A drone's arm folds flat for transport, and this is the fixed half of its joint. Datum is the split face on the arm's axis, x outward, y to the left, z up. A carbon tube, 30 mm outside, comes from the body and ends at x = -15. The moving half butts against the split face and turns on an upright 5 x 18 mm spring pin at (-5, -15), by 135° clockwise from above, where it must stop. Its tongue is 8 thick, with a 4.7 radius round the pin. A collar with an M42 x 2 thread, reaching back to x = -10, pulls the halves together.

Two 4.2 mm wires, a 2 mm lead and a 6 mm hose pass through. Full thrust bends the joint with 20 N m. It works in spray; 1,200 are needed a year.

Thread, tube seat and end face must share one axis, so the piece is turned from 7075 bar. The fork, the cables' way and the cross holes are then milled.

A 34 mm barrel takes the tube in a bore of 30.2, 35 deep, which leaves 0.1 all round for epoxy. An M3 screw pegs the tube, 8 from the barrel's inboard end. The M42 x 2 thread is 11 long.

The fork's slot is 8.2 high for the 8 mm tongue. It is 13.7 deep, so its end meets the tongue at 135° and serves as the stop. The pin's hole starts in a 6 mm counterbore, which sinks the pin below the thread.

The cables' way is 28 across but cut off flat at y = -10.25, which leaves metal round the pin. Its mouth has a 1.2 chamfer, so that folding doesn't cut the wires.

CAD program (CadQuery, mm):

```python
"""Inner hinge."""

import math

import cadquery as cq

TUBE_D = 30
BOND_GAP = 0.2  # on diameter, for epoxy; the tubes are ground to h9
LEAD_IN = 0.4
SOCKET_D = 34
INNER_L = 50
INNER_SEAT = 15
SEAT_BORE = TUBE_D + BOND_GAP
THREAD_D = 42
THREAD_L = 11
THREAD_CHAMFER = 1.3
HEAD_D = 39.5
PIN_AT = (-5, -15)
PIN_D = 5
PIN_L = 18
PIN_SPOT_D = 6
TONGUE_T, FORK_PLAY = 8, 0.2
TONGUE_R = HEAD_D / 2 + PIN_AT[1]
FORK_DEPTH = -PIN_AT[0] + TONGUE_R * math.sqrt(2) + SOCKET_D / 2 + PIN_AT[1]  # its end stops the tongue at 135 degrees
FORK_RELIEF = 4
WAY_D, WAY_FLAT, WAY_CORNER, WAY_CHAMFER = 28, PIN_AT[1] + TONGUE_R, 4, 1.2  # the cables' way through both halves
INNER_SCREW_X = -42


def cable_way(length):
    """The way through a hinge half, flat on the pin's side."""
    flat = cq.Workplane("YZ").center(WAY_FLAT + WAY_D / 2, 0).rect(WAY_D, WAY_D).extrude(length)
    return (
        cq.Workplane("YZ")
        .circle(WAY_D / 2)
        .extrude(length)
        .intersect(flat)
        .edges("|X and <Y")
        .fillet(WAY_CORNER)
    )


INNER_OUTSIDE = [
    (-INNER_L, SOCKET_D / 2 - LEAD_IN),
    (-INNER_L + LEAD_IN, SOCKET_D / 2),
    (-THREAD_L, SOCKET_D / 2),
    (-THREAD_L, THREAD_D / 2 - THREAD_CHAMFER),
    (-THREAD_L + THREAD_CHAMFER, THREAD_D / 2),
    (-THREAD_CHAMFER, THREAD_D / 2),
    (0, THREAD_D / 2 - THREAD_CHAMFER),
]
INNER_INSIDE = [
    (-INNER_L, SEAT_BORE / 2 + LEAD_IN),
    (-INNER_L + LEAD_IN, SEAT_BORE / 2),
    (-INNER_SEAT, SEAT_BORE / 2),
    (-INNER_SEAT, 0),
]

half = (
    cq.Workplane("XY")
    .polyline([*INNER_OUTSIDE, (0, 0), *INNER_INSIDE[::-1]])
    .close()
    .revolve(360, (0, 0, 0), (1, 0, 0))
    .cut(cable_way(-INNER_SEAT))
)
half = half.newObject(half.faces(">X").val().innerWires()).edges().chamfer(WAY_CHAMFER)

fork = cq.Workplane("XY").box(2 * FORK_DEPTH, THREAD_D, TONGUE_T + FORK_PLAY).translate((0, -THREAD_D / 2, 0))
relief = (
    cq.Workplane("XY")
    .polyline([(0, -THREAD_D / 2), (0, -THREAD_D / 2 + FORK_RELIEF), (-FORK_RELIEF, -THREAD_D / 2)])
    .close()
    .extrude(THREAD_D, both=True)
)
pin_spot = cq.Workplane("XY", origin=(*PIN_AT, PIN_L / 2)).circle(PIN_SPOT_D / 2).extrude(THREAD_D)
pin_hole = cq.Workplane("XY", origin=(*PIN_AT, 0)).circle(PIN_D / 2).extrude(THREAD_D, both=True)
screw_hole = cq.Workplane("XY", origin=(INNER_SCREW_X, 0, 0)).circle(1.5).extrude(SOCKET_D)

result = half.cut(fork).cut(relief).cut(pin_spot).cut(pin_hole).cut(screw_hole)
```
